A drone shows its heading at dusk by a light on each arm. The lamps sit on a circuit board inside an aluminium box; your part covers them and lets the light out, upwards and to the sides.

The box has a flat pad, 28 x 56 mm with 5 mm corners. In its middle, which is the datum, is a window of 14 x 28 mm, and there are M3 threads 24 mm to either side along the pad's length. The metal is 4 mm thick there, and the threads go right through it into the box. The screws' heads are 5.7 mm across. Sealant may be used under the part.

It will meet hail, knocks in transport, and a hose every evening. 40,000 a year.

Knocks and hail rule out a brittle clear plastic, so the lens is polycarbonate, injection moulded without colour.

A flat flange, 2.5 mm thick, matches the pad and gives the sealant a seat round the window, 2.7 mm wide along the sides and 9.7 mm at the ends. Two holes of 3.4 mm take the screws. Their threads open into the box, so sealant must also go round both holes and on the screws' threads, or the hose will find its way in there. All of it must be neutral-cure silicone, because the usual liquid thread sealants are anaerobic and crack polycarbonate. Above the flange stands a hollow dome, 26 × 40 mm at its foot, which brings the height to 8 mm, so light also leaves through its sides. The dome ends 20 mm from the centre, and the screw heads begin at about 21 mm, so they sit flat beside it.

The dome's walls lean by 12° inside and out, which frees it from the mould without scuffing the clear faces. They are about 2 mm thick, as is the roof. Where the dome meets the flange, knocks could crack polycarbonate from a sharp corner, so a radius of 0.5 mm rounds it. It reaches 0.4 mm out over the flange and still clears the screw heads. The hollow is wider than the window all round and doesn't shade it.

CAD program (CadQuery, mm):

```python
"""Arm light."""

import cadquery as cq

SIDES = (-1, 1)
CLEAR = {3: 3.4, 4: 4.5, 5: 5.5, 6: 6.6, 8: 9}

LENS_EARS = 24


def oblong(w, h, r):
    return cq.Sketch().rect(w, h).vertices().fillet(r)


def prism(face, z, height, draft=0, edge=0):
    """The face drawn out from a plane, narrowing by its draft; edge rounds the far end."""
    body = cq.Workplane("XY", origin=(0, 0, z)).placeSketch(face).extrude(height, taper=draft)
    return body.faces(">Z").edges().fillet(edge) if edge else body


lens = prism(oblong(28, 56, 5), 0, 2.5, 2)
lens = lens.union(prism(oblong(26, 40, 6), 2.5, 5.5, 12, edge=3))
lens = (
    lens.edges(cq.selectors.BoxSelector((-13.5, -21, 2.4), (13.5, 21, 2.6), boundingbox=True))
    .fillet(0.5)  # the dome's root: knocks would crack a sharp corner
)
lens = lens.cut(prism(oblong(22.6, 36.6, 4.5), 0, 6, 12, edge=1.2))
lens = lens.cut(
    cq.Workplane("XY")
    .pushPoints([(0, s * LENS_EARS) for s in SIDES])
    .circle(CLEAR[3] / 2)
    .extrude(2.5)
)

result = lens
```
